At the end of a pull rod in a pair of pliers, something has to catch the return spring, a coil 6.5 mm across in 1.1 mm wire that presses on it with up to 69 N. The rod ends in a flat tenon, 1.5 × 1.8 mm, behind shoulders 3 mm apart over their outsides, and the tenon's tip will be spread to a 3 mm head to hold the part on. All this slides 5 mm inside a handle channel 8 mm wide, in grit and damp; 20,000 are needed a year.

A plain disc does the job. At 7 mm across, it covers the coil and leaves 0.5 mm to each wall of the channel. Being round, it has no corner to catch if it turns a little.

The hole is oblong, 1.7 × 2.0 mm, which leaves the tenon 0.2 mm of play each way between the flats. Corner radii of 0.3 mm would clear the tenon's square corners by less than 0.02 mm, and rod sheet 0.05 mm over size would jam there. So the radii are 0.1 mm, and the tenon has its full play. The rod's shoulders cannot follow it, and the 3 mm head cannot pull back through.

I blank it from 1.2 mm DC01 strip; the hole's short side is then still wider than the strip is thick, which suits the punch. Half the spring's load, 34 N at about 1.7 mm from the middle, bends the 5 mm of steel left beside the hole to some 50 MPa. Soft steel bears that easily, so there is no hardening. Tumbling takes off the burrs and blackening finishes it.

CAD program (OpenSCAD, mm):

```openscad
// Spring collar.

$fn = 96;

rod_sheet = 1.5;
tenon_w = 1.8;
collar_d = 7;
collar_hole = [rod_sheet + 0.2, tenon_w + 0.2, 0.1];  // corner radii small enough to clear the square tenon
plate = 1.2;  // strip thickness

hole_x = collar_hole[0];
hole_y = collar_hole[1];
hole_r = collar_hole[2];

module hole() {
    offset(r = hole_r)
        square([hole_x - 2 * hole_r, hole_y - 2 * hole_r], center = true);
}

linear_extrude(height = plate)
    difference() {
        circle(d = collar_d);
        hole();
    }
```
